- One of the horizontal boards that face a wardrobe's right door; this one carries the pull.
- Pattern, shared with its neighbours: reeds 18 mm wide at 19.5 pitch, square (12 high) and half-round (11 high) by turns. Boards repeat every 78.
- Datums: centre of the top reed, which is square, and the meeting end. Length 467.
- The board above ends in a web 4 thick, its tip 3 above the datum. The board below has a rebate 4.2 deep, its shoulder 75 below the datum.
- Stiles and a muntin back it at 0 to 55, 214 to 256 and from 415 on. It is glued there along its middle.
- The pull sits on the third reed, 104 from the meeting end. Its two 3 × 25 screws are 64 apart, 36 below the datum.
- Pulled with about 30 N. Bedroom air through the seasons. 500 a year.

Four reeds fill the 78 mm repeat, so the board is one moulded pine section with a 4 mm web joining the reeds.

At the top, a rebate 6 high and 4.2 deep lets the web from above slip under the first reed, so the seam falls in a groove between two reeds. At the bottom the web runs on in the same way and ends in a pointed nib 1.5 high. The nib butts on the next board's shoulder and sets the pitch. When the boards swell, by about 0.9 mm each, it crushes and the facing doesn't buckle.

The pull's screws enter from behind, 72 and 136 from the meeting end. Both fall in the open bay between stile and muntin, so a driver reaches them. They pass through a square reed, where the wood is 12 thick. The holes are 3.5 mm in diameter, countersunk to 6, and leave 13 mm of screw for the pull.

The part in FreeCAD (millimetres):

```python
"""Right pull board: x = 0 is the middle of its length, and the meeting end is at x = -233.5."""

import math

import FreeCAD as App
import Part
from FreeCAD import Vector

FIT = 0.2
DOOR_W = 470
BOARD_REEDS = 4
REED_PITCH = 19.5
REED_W = 18
REED_R = 1
FACE_T = 12
ROUND_T = 11
WEB = 4
FACE_LAP, NIB, FACE_SHORT = 6, 1.5, 3
FACE_L = DOOR_W - FACE_SHORT
PULL_Y = -2 * REED_PITCH
PULL_IN = 104
PULL_CENTRES = 64
GRIP_D = 6
CLEAR_3 = (3.5, 6)
BOTH = (-1, 1)


def reeded(reeds=BOARD_REEDS):
    """Door board: its top reed lies on y = 0, and its web runs on under the top reed of the next board."""
    width = reeds * REED_PITCH + FACE_LAP - NIB
    low = REED_W / 2 - width
    end = -FACE_L / 2
    along = Vector(FACE_L, 0, 0)

    # each round reed is the part of a circle that stands above the web
    half = math.sqrt((REED_W / 2) ** 2 - (WEB - ROUND_T + REED_W / 2) ** 2)
    round_reeds = []
    for i in range(1, reeds, 2):
        y = -i * REED_PITCH
        left = Vector(end, y - half, WEB)
        right = Vector(end, y + half, WEB)
        arc = Part.Arc(left, Vector(end, y, ROUND_T), right).toShape()
        chord = Part.LineSegment(right, left).toShape()
        round_reeds.append(Part.Face(Part.Wire([arc, chord])).extrude(along))

    square_reeds = [
        Part.makeBox(FACE_L, REED_W, FACE_T, Vector(end, -i * REED_PITCH - REED_W / 2, 0))
        for i in range(0, reeds, 2)
    ]
    web = Part.makeBox(FACE_L, width, WEB, Vector(end, low, 0))
    rebate = Part.makeBox(FACE_L, FACE_LAP, WEB + FIT, Vector(end, REED_W / 2 - FACE_LAP, 0))
    # a nib sets the pitch of the boards, and crushes when they swell
    nib = Part.Face(
        Part.makePolygon(
            [
                Vector(end, low, (WEB + NIB) / 2),
                Vector(end, low - NIB, WEB / 2),
                Vector(end, low, (WEB - NIB) / 2),
                Vector(end, low, (WEB + NIB) / 2),
            ]
        )
    ).extrude(along)

    board = web.multiFuse(square_reeds + round_reeds + [nib]).cut(rebate).removeSplitter()
    top_edges = [
        e
        for e in board.Edges
        if abs(e.CenterOfMass.z - FACE_T) < 1e-4 and e.Length > FACE_L / 2
    ]
    return board.makeFillet(REED_R, top_edges)


result = reeded()

# the pull is screwed on from the back of the board
for s in BOTH:
    pos = Vector(PULL_IN - FACE_L / 2 + s * PULL_CENTRES / 2, PULL_Y + GRIP_D / 2, 0)
    result = result.cut(Part.makeCylinder(CLEAR_3[0] / 2, FACE_T, pos))
    # 90 degree countersink
    result = result.cut(Part.makeCone(CLEAR_3[1] / 2, 0, CLEAR_3[1] / 2, pos))

Part.show(result)
```
